A servo motor's power receptacle is too deep for the frame wall and needs a raised, sealed seat on top of the frame. Datum: the receptacle's axis on the frame's flat top, y toward the shaft end.

The frame ends at y = 51 and -25. It has M3 threads on a 34.92 square, each in a bare spot face 6.5 across and 0.3 deep; two locating holes, 3.2 across and 4 deep, at x = ±19, y = 31.5; and a window 24 wide from y = 0 to -18 for three 2.2 mm leads. An earth screw at x = -6, y = 7 stands 4 high.

The receptacle is 44.45 square, needs a 36 opening and reaches 16 below its flange. Its seat may lie up to 43 above the frame. The leads need slack to lift it for soldering, in loops of up to 12 mm radius.

Seal both joints with 1 mm rubber squeezed to 0.8. The receptacle's shell must be earthed to the frame. Coolant mist; 4,000 a year.

The shape is a thin box with many small details, so it is a pressure die casting in A380 with 3 mm walls.

It is 27.7 high. That leaves about 13 mm between the solder cups and the frame for the leads. The nose runs forward to y = 36, well past the receptacle, and the loops of slack lie there. The front leans back toward the top, and the sides have 1 degree of draft.

Four columns stand round the screws. Their ends are milled and kept free of paint. They project 1.1 below the foot, which is the squeezed gasket plus the spot face, and 0.8 above the top. So the screws clamp metal on metal, the rubber is squeezed by a set amount, and the shell is earthed through the columns.

Two 3 mm pegs, 3.5 long, locate the foot on the frame. A bead widens the foot by 1 mm all round, out to the gasket's edge.

The part in CadQuery (millimetres):

```python
"""Pedestal."""

import math
import cadquery as cq

DRAFT = 1.5  # degrees, on castings
CLEARANCE = {3: 3.4, 4: 4.5, 6: 6.6, 8: 9.0}  # ISO 273 medium
GASKET_GAP = 0.8
FLANGE = 176
HALF = FLANGE / 2
FOOT_SPOT_D = 6.5
SPOT_DEPTH = 0.3
POWER_HOLES, POWER_OPENING, POWER_Z, POWER_PAD_Y = 34.92, 36, 69, 116.5  # size 24-10
RECEPTACLE_M = 3
PEDESTAL_W, PEDESTAL_NOSE_Z, PEDESTAL_BROW_Z, PEDESTAL_BACK_Z = 47, 33, 39, 92.8
PEDESTAL_H = POWER_PAD_Y - HALF - GASKET_GAP
PEDESTAL_BOW, PEDESTAL_R, PEDESTAL_EDGE_R, PEDESTAL_WALL = 1, 2, 0.8, 3
COLUMN_D, PEG_BOSS_D, PEG_D, PEG_L = 6.4, 4.4, 3, 3.5
FOOT_D, FOOT_L, FOOT_STOCK = 5.6, GASKET_GAP + SPOT_DEPTH, 0.3
PEG_X, PEG_Z = 19, 37.5
BEAD, BEAD_H, BLEND_H = 1, 0.8, 3  # the foot blends out to the gasket's edge


def lean(depth, degrees=DRAFT):
    """What a drafted wall loses over that depth."""
    return depth * math.tan(math.radians(degrees))


def rounds(d, z0, z1, at=((0, 0),), d1=None):
    """Cylinders from z0 to z1; cones, if they end in d1."""
    start, direction = cq.Vector(0, 0, z0), cq.Vector(0, 0, 1 if z1 > z0 else -1)
    if d1:
        solid = cq.Solid.makeCone(d / 2, d1 / 2, abs(z1 - z0), start, direction)
    else:
        solid = cq.Solid.makeCylinder(d / 2, abs(z1 - z0), start, direction)
    return cq.Workplane("XY").pushPoints(at).eachpoint(lambda loc: solid.moved(loc))


def rounded_rect(width, height, r, center):
    return cq.Sketch().rect(width, height).vertices().fillet(r).moved(cq.Location(cq.Vector(*center)))


CORNERS = [(sx * POWER_HOLES / 2, sy * POWER_HOLES / 2) for sx, sy in ((1, 1), (-1, 1), (-1, -1), (1, -1))]
PEGS = [(s * PEG_X, POWER_Z - PEG_Z) for s in (1, -1)]
PEDESTAL_NOSE, PEDESTAL_BROW, PEDESTAL_BACK = (POWER_Z - z for z in (PEDESTAL_NOSE_Z, PEDESTAL_BROW_Z, PEDESTAL_BACK_Z))


def pedestal_plan(z, inset):
    """The pedestal's outline at the height z above its foot; the front bows back toward the top."""
    t = z / PEDESTAL_H
    side = inset + lean(z, 1 if not inset else DRAFT)
    front = PEDESTAL_NOSE - inset - (PEDESTAL_NOSE - PEDESTAL_BROW) * t + 4 * PEDESTAL_BOW * t * (1 - t)
    back = PEDESTAL_BACK + side
    return rounded_rect(PEDESTAL_W - 2 * side, front - back, PEDESTAL_R, (0, (front + back) / 2, z))


def pedestal_blend():
    """The cove round the foot; its top runs out inside the wall."""
    plans = [
        rounded_rect(
            PEDESTAL_W + 2 * out,
            PEDESTAL_NOSE - PEDESTAL_BACK + 2 * out,
            PEDESTAL_R + out,
            (0, (PEDESTAL_NOSE + PEDESTAL_BACK) / 2, z),
        )
        for z, out in ((0, BEAD), (BEAD_H, BEAD - lean(BEAD_H)), (BLEND_H / 2, BEAD / 3), (BLEND_H, -BEAD / 3))
    ]
    return cq.Workplane("XY").placeSketch(*plans).loft(ruled=True)


def pedestal_room():
    """The hollow, less the columns for screws and pegs, which are tied to the walls."""
    roof = PEDESTAL_H - PEDESTAL_WALL
    room = cq.Workplane("XY").placeSketch(*[pedestal_plan(roof * k / 2, PEDESTAL_WALL) for k in range(3)]).loft()
    for (x, y), d in [(at, COLUMN_D) for at in CORNERS] + [(at, PEG_BOSS_D) for at in PEGS]:
        long = 2 * d if abs(y) > POWER_HOLES / 2 or y < 0 else d  # in a corner it meets both walls
        center = (x + math.copysign(d / 2, x), y + math.copysign((long - d) / 2, y), 0)
        column = rounded_rect(2 * d, long, d / 2 - 0.5, center)
        room = room.cut(cq.Workplane("XY").placeSketch(column).extrude(roof, taper=-DRAFT))
    return room


def pedestal_casting():
    """About the receptacle's axis; z = 0 is the foot's underside, and the frame's top lies at z = -0.8, below the squeezed gasket."""
    return (
        cq.Workplane("XY")
        .placeSketch(*[pedestal_plan(PEDESTAL_H * k / 2, 0) for k in range(3)])
        .loft()
        .faces(">Z")
        .edges()
        .fillet(PEDESTAL_EDGE_R)
        .union(pedestal_blend())
        .cut(pedestal_room())
        .union(rounds(PEG_D, 0, -PEG_L, PEGS, d1=PEG_D - 0.3))
        .union(rounds(FOOT_D, 0, -FOOT_L - FOOT_STOCK, CORNERS, d1=FOOT_D - 0.1))
        .union(rounds(FOOT_D, PEDESTAL_H, PEDESTAL_H + GASKET_GAP + FOOT_STOCK, CORNERS, d1=FOOT_D - 0.1))
        .cut(rounds(POWER_OPENING, PEDESTAL_H - PEDESTAL_WALL, PEDESTAL_H, d1=POWER_OPENING + 0.4))
    )


above = cq.Workplane("XY", origin=(0, 0, PEDESTAL_H + GASKET_GAP)).rect(100, 100).extrude(5)

result = (
    pedestal_casting()
    .cut(above)
    .cut(rounds(FOOT_SPOT_D, -FOOT_L, -PEG_L, CORNERS))
    .cut(rounds(CLEARANCE[RECEPTACLE_M], -FOOT_L, PEDESTAL_H + GASKET_GAP, CORNERS))
)
```
